A turning tower stores syringe filters in six upright tubes and brings one tube at a time over a drop hole. This part is its base: it holds the tubes, is driven, and shows its position. Positions are from the tower's axis; heights are from the fixed plate on which it turns.
- Pivot: 44 mm diameter, 16 mm high.
- Tubes: acrylic, 38 mm outside, 33 mm inside, at 60° steps on a 44 mm radius, starting at 11 mm height. Filters of 32 mm must fall through.
- Pinion: 24 teeth, module 1.5, axis at 85.5 mm, teeth from 2 to 14 mm height.
- An optical sensor looks up from the plate at 60 mm radius, 90° from the drop hole. It must recognise each of the six stops.
- Load: 3 kg of tower; 1.4 N m at peak.
- 40 a year.

Pinion and centre distance leave one answer for the teeth: 2 × 85.5 / 1.5 − 24 = 90. The pitch circle of 135 mm just encloses the tubes, so base and gear can be one piece. I mill the blank from PVC plate, which takes the cement for acrylic tubes, and then hob it. At 1.4 N m a tooth sees only 21 N.

The disc is 15 mm thick and covers the pinion's full face. Each tube stands in a seat 38.2 mm wide and 4 mm deep, above a 33 mm hole that continues its bore without a step. The seats leave 2.5 mm to the tooth roots and 5.8 mm between each other, so the tubes couldn't be much larger.

The bore is 44.3 mm for free turning. Six 3 mm holes at 63 mm radius lie midway between the tubes. One stands over the sensor whenever a tube stands over the drop hole. The sensor can't stay at 60 mm radius: the 33 mm holes reach out to 60.5 mm, so halfway between two stops one of them would open over it as well and could pass for a stop. I therefore ask the plate's designer to move the sensor out by 3 mm, to 63 mm radius. Left at 60 mm it would miss the small holes, which begin at 61.5 mm. They leave 1.1 mm to the tooth roots. The sensor's light spot may be 2 mm wide at most; it then clears the 33 mm holes by 1.5 mm.

The part in CadQuery (millimetres):

```python
"""Tower foot."""

import math
import cadquery as cq


def polar(radius, angle):
    return radius * math.cos(math.radians(angle)), radius * math.sin(math.radians(angle))


MODULE = 1.5
FOOT_TEETH = 90
BACKLASH = 0.15
CHANNELS, CHANNEL_R, CHANNEL_D, CHANNEL_BORE, TOWER_FOOT_H, TUBE_SEAT = 6, 44, 38, 33, 15, 4
PIVOT_D = 44
INDEX_R = 63  # the sensor's radius, outside the tube holes, which reach out to 60.5


def gear(teeth, height):
    """Involute spur teeth, 20 degrees, with a tooth on +x."""
    pitch_r = MODULE * teeth / 2
    base, root, tip = pitch_r * math.cos(math.radians(20)), pitch_r - 1.25 * MODULE, pitch_r + MODULE

    def half(radius):
        angles = [math.acos(min(base / r, 1)) for r in (pitch_r, radius)]
        return math.degrees((math.pi * MODULE / 2 - BACKLASH) / (2 * pitch_r) + math.tan(angles[0]) - angles[0] - math.tan(angles[1]) + angles[1])

    outline = cq.Workplane("XY").moveTo(*polar(root, -half(root)))
    for a in [360 * k / teeth for k in range(teeth)]:
        rising, falling = [[polar(r, a + s * half(r)) for r in (root, pitch_r, tip)] for s in (-1, 1)]
        onward = polar(root, a + 360 / teeth - half(root))
        outline = (
            outline.threePointArc(rising[1], rising[2])
            .lineTo(*falling[2])
            .threePointArc(falling[1], falling[0])
            .lineTo(*onward)
        )
    return outline.close().extrude(height)


CHANNEL_PLACES = [polar(CHANNEL_R, 360 * k / CHANNELS) for k in range(CHANNELS)]

result = (
    gear(FOOT_TEETH, TOWER_FOOT_H)
    .faces(">Z")
    .workplane(origin=(0, 0, 0))
    .hole(PIVOT_D + 0.3)
    .pushPoints([polar(INDEX_R, 360 * (k + 0.5) / CHANNELS) for k in range(CHANNELS)])
    .hole(3)  # a sensor finds each channel by its hole
    .pushPoints(CHANNEL_PLACES)
    .cboreHole(CHANNEL_BORE, CHANNEL_D + 0.2, TUBE_SEAT)
)
```
